The upper pivot screw of a tonearm is turned until the bearing has no play, and must then stay exactly there. This ring secures it.

- Pivot screw: steel, M4 × 0.5, with a 1 mm wide screwdriver slot in its top. It stands 0.5 mm above the surface of the yoke.
- Recess in the yoke round the screw: 9 mm across at the mouth, 8.7 mm at the floor, 2.5 mm deep.
- A screwdriver must be able to hold the screw still while it is being secured.
- It must not stand above the yoke, and is visible from above.
- It may be loosened and reset in service.
- 3,000 a year.

A ring nut that jams against the recess floor locks the screw without moving it. A hexagon would need room for a spanner, and the recess has none, so the ring is driven from above.

It is turned from brass, which runs well on the steel thread when it is reset, and nickel plated for looks. The outside is 8 mm, which leaves at least 0.35 mm round it in the recess. The height of 2.5 mm brings it level with the yoke and gives five turns of the fine thread.

A slot 1 mm wide and 0.8 mm deep runs right across the top. With the screw in place it shows as two notches, one on each side. A forked key fits these and leaves the middle open for the screwdriver. The upper outer edge has a 0.4 mm chamfer.

The model, in OpenSCAD:

```openscad
// Lock ring.

$fn = 96;

PIVOT_D = 4;
SLOT_W = 1;  // as wide as the smallest end mill
SLOT_DEEP = 0.8;
LOCK_D = 8;
LOCK_H = 2.5;
CHAMFER = 0.4;

slotted = true;

eps = 0.01;

r = LOCK_D / 2;

module ring() {
    rotate_extrude()
        polygon([
            [PIVOT_D / 2, 0],
            [r, 0],
            [r, LOCK_H - CHAMFER],
            [r - CHAMFER, LOCK_H],
            [PIVOT_D / 2, LOCK_H]
        ]);
}

difference() {
    ring();
    if (slotted)
        translate([-LOCK_D, -SLOT_W / 2, LOCK_H - SLOT_DEEP])
            cube([2 * LOCK_D, SLOT_W, SLOT_DEEP + eps]);
}
```
